A wearer sets the length of a leg brace by turning a dial; this piece turns that into sliding. Heights are from the inner face of a toothed rack.

The rack is 4 mm thick, of module 0.4 and hardened, with its pitch line 2.12 mm from your axis. It must travel 15 mm in one to one and a half turns.

The dial is outside. It has a 3 mm bore that starts at 4.2 mm and is 3.7 mm deep, and it must turn you without slipping. On the inner side a retaining stud has a 3 mm bore that starts at 0 and is 3.4 mm deep; it carries no torque. You go in from the inner side through a 7 mm hole.

Friction at the dial holds up to 60 N along the rack. Sweat and rain get in. Make 400 a year.

Ten teeth of module 0.4 move the rack 12.6 mm a turn, so 15 mm takes 1.2 turns. With so few teeth the hob would undercut the roots badly, so I shift the profile outward by 0.3 module. That also puts the rack's pitch line at 2.12 mm. The tip is then 5.04 mm across and passes the 7 mm hole.

The tooth load is 60 N over 4 mm of face, roughly 140 MPa at the root. That is modest, but the teeth are tiny, run without care and get wet. Stainless 420, hardened and passivated, suits both wear and sweat.

The blank is turned in one piece, 10.8 mm long, and the teeth are hobbed over 4.2 mm, just more than the rack's thickness. The outer end must carry the dial's torque, and a plain 3.02 mm can't be trusted to: ±0.01 mm on it with +0.01 mm in the dial's bore can leave no press at all. So this end has a straight knurl of 0.5 mm pitch, raised to 3.1 mm over its crests, which bites into the aluminium dial; the hob still clears it, for the teeth's roots lie at 3.24 mm. The knurl is rolled before hardening, and a plain neck, 2.85 mm across and 0.4 mm long, gives the wheel room beside the teeth. The inner end is 2.95 mm, which leaves a film of adhesive in the stud. Both ends have a lead-in.

The part in build123d (millimetres):

```python
"""Strut pinion. Z points outward, to the dial; the rack's inner face, where the brief's heights start, lies at Z = 4.4."""

import math
from build123d import *

PLAY = 0.05
BACKLASH = 0.04


def polar(radius, angle, about=(0, 0)):
    return about[0] + radius * math.cos(math.radians(angle)), about[1] + radius * math.sin(math.radians(angle))


GROOVE = (1.9, 3.9)
TONGUE_T = 5
STRUT_MID = GROOVE[1] + TONGUE_T / 2
BAR_T = 4
RACK_MODULE, RACK_TEETH, RACK_SHIFT = 0.4, 10, 0.3
DIAL_SEAT = 10.1
DIAL_GAP = 0.2
DIAL_HUB_T = 1.7
PINION_END = 3
PINION_FROM = 1.2
KNURL_D, KNURL_PITCH = 3.1, 0.5  # over the crests, which bite into the dial's 3 mm bore
KNURL_NECK = (2.85, 0.4)  # diameter and length, between teeth and knurl


def outline(corners, plane=Plane.XY):
    """A face through corners (x, y), or (x, y, radius) where one is rounded; (x, y, None) is a point on an arc between its neighbours."""
    edges, marks = [], []
    for k, corner in enumerate(corners):
        p = Vector(*corner[:2])
        if len(corner) < 3 or not corner[2]:
            marks.append((p, len(corner) > 2 and corner[2] is None))
            continue
        a, b = ((Vector(*corners[(k + step) % len(corners)][:2]) - p).normalized() for step in (-1, 1))
        half = math.acos(a.dot(b)) / 2
        marks += [(p + a * (corner[2] / math.tan(half)), False), (p + (a + b).normalized() * (corner[2] / math.sin(half) - corner[2]), True), (p + b * (corner[2] / math.tan(half)), False)]
    for k, (p, on_arc) in enumerate(marks):
        q, next_on_arc = marks[(k + 1) % len(marks)]
        if on_arc:
            edges.append(Edge.make_three_point_arc(marks[k - 1][0], p, q))
        elif not next_on_arc and (q - p).length > 1e-6:
            edges.append(Edge.make_line(p, q))
    face = Face(Wire(edges))
    return plane * (face if face.normal_at().Z > 0 else -face)


def level(z):
    return Plane.XY.offset(z)


def turned(profile):
    return Solid.revolve(outline(profile, Plane.XZ), 360, Axis.Z)


def gear(module, teeth, shift=0, z=0):
    """An involute spur gear's outline, 20 degrees, one tooth on +X."""
    pressure, pitch = math.radians(20), module * teeth / 2
    base, root, tip = pitch * math.cos(pressure), pitch - (1.25 - shift) * module, pitch + (1 + shift) * module
    involute = lambda r: math.tan(math.acos(base / max(r, base))) - math.acos(base / max(r, base))
    half = lambda r: math.degrees((module * (math.pi / 2 + 2 * shift * math.tan(pressure)) - BACKLASH) / (2 * pitch) + involute(pitch) - involute(r))
    start = max(base, root)
    flank = [(root,)] * (root < base) + [(start,), ((start + tip) / 2, None), (tip,)]
    return outline([(*polar(r, 360 * k / teeth + way * half(r)), *arc) for k in range(teeth) for way in (-1, 1) for r, *arc in flank[::-way]], level(z))


def stepped(start, steps):
    """The profile of a shaft from (diameter, up to) steps, with a lead-in at both ends."""
    corners, z = [], start
    for d, to in steps:
        corners += [(d / 2, z), (d / 2, to)]
        z = to
    (r0, z0), (r1, z1) = corners[0], corners[-1]
    return [(0, z0), (r0 - 0.3, z0), (r0, z0 + 0.3), *corners[1:-1], (r1, z1 - 0.3), (r1 - 0.3, z1), (0, z1)]


def tip_diameter(module, teeth, shift=0):
    return module * (teeth + 2 + 2 * shift)


def knurl(d, pitch):
    """A straight knurl's outline. Its points lie 0.03 outside d, so that the turned end leaves a narrow land on each crest."""
    count = round(math.pi * d / pitch)
    return outline([polar(d / 2 + 0.03 - pitch / 2 * (k % 2), 180 * k / count) for k in range(2 * count)])


PINION_STEPS = [(PINION_END - PLAY, STRUT_MID - BAR_T / 2), (tip_diameter(RACK_MODULE, RACK_TEETH, RACK_SHIFT), DIAL_SEAT + DIAL_GAP - DIAL_HUB_T), (KNURL_NECK[0], DIAL_SEAT + DIAL_GAP - DIAL_HUB_T + KNURL_NECK[1]), (KNURL_D, 12)]

with BuildPart() as pinion:
    add(turned(stepped(PINION_FROM, PINION_STEPS)))
    with BuildSketch(level(PINION_STEPS[0][1])):
        Circle(5)
        add(gear(RACK_MODULE, RACK_TEETH, RACK_SHIFT), mode=Mode.SUBTRACT)
    extrude(amount=PINION_STEPS[1][1] - PINION_STEPS[0][1], mode=Mode.SUBTRACT)
    with BuildSketch(level(PINION_STEPS[2][1])):  # the knurl that carries the dial's torque
        Circle(5)
        add(knurl(KNURL_D, KNURL_PITCH), mode=Mode.SUBTRACT)
    extrude(amount=PINION_STEPS[3][1] - PINION_STEPS[2][1], mode=Mode.SUBTRACT)

result = pinion.part
```
